Each corner of a warehouse vehicle has a signal lamp that should glow evenly and be seen from the front and from the side. The body there is 2 mm sheet with an inner radius of 68 mm about the corner's upright axis; its window is 20 mm high, follows the quarter circle and ends in half-rounds 10 mm past it on both flats. A self-adhesive LED strip, 12 mm high, needs a smooth carrier behind the window that reaches at least 14 mm past the quarter circle at each end. 800 a year, for indoor use in dust.

Single LEDs would show as dots through a clear pane, so the lens is opal acrylic, 3 mm thick. A strip with one bend needs no mould: the flat blank is laser cut and bent hot over a form.

Its outer radius of 68 mm lies snugly against the inside of the body, where it is bonded. From there it closes the window against dust, and nothing stands proud that could be knocked off.

It is 34 mm high, which gives a 7 mm bonding edge above and below the window. The straight ends run 18 mm past the bend. That is 8 mm more than the window and 4 mm more than the LED strip, which is stuck to the inner face.

The part in build123d (millimetres):

```python
"""Lamp lens."""

from build123d import *

CORNER = 70
SKIN = 2  # sheet thickness and inner bend radius
LAMP_H = 20


def folded(*corners, t=SKIN, r=None, plane=Plane.XY):
    """The section of a folded or rolled sheet, from its outer line, which runs anticlockwise; r is the inner radius."""
    with BuildLine(mode=Mode.PRIVATE) as outer:
        FilletPolyline(*corners, radius=(r or t) + t)
    return plane * Face(outer.wire().offset_2d(t, side=Side.LEFT, closed=True))


LENS_T = 3


def corner_strip(r, t, reach, height):
    """A strip of outer radius r round a corner of the shell, about that corner's axis."""
    extrude(folded((r, -reach), (r, r), (-reach, r), t=t, r=r - t), height / 2, both=True)


with BuildPart() as lens:
    corner_strip(CORNER - SKIN, LENS_T, LAMP_H / 2 + 8, LAMP_H + 14)

result = lens.part
```
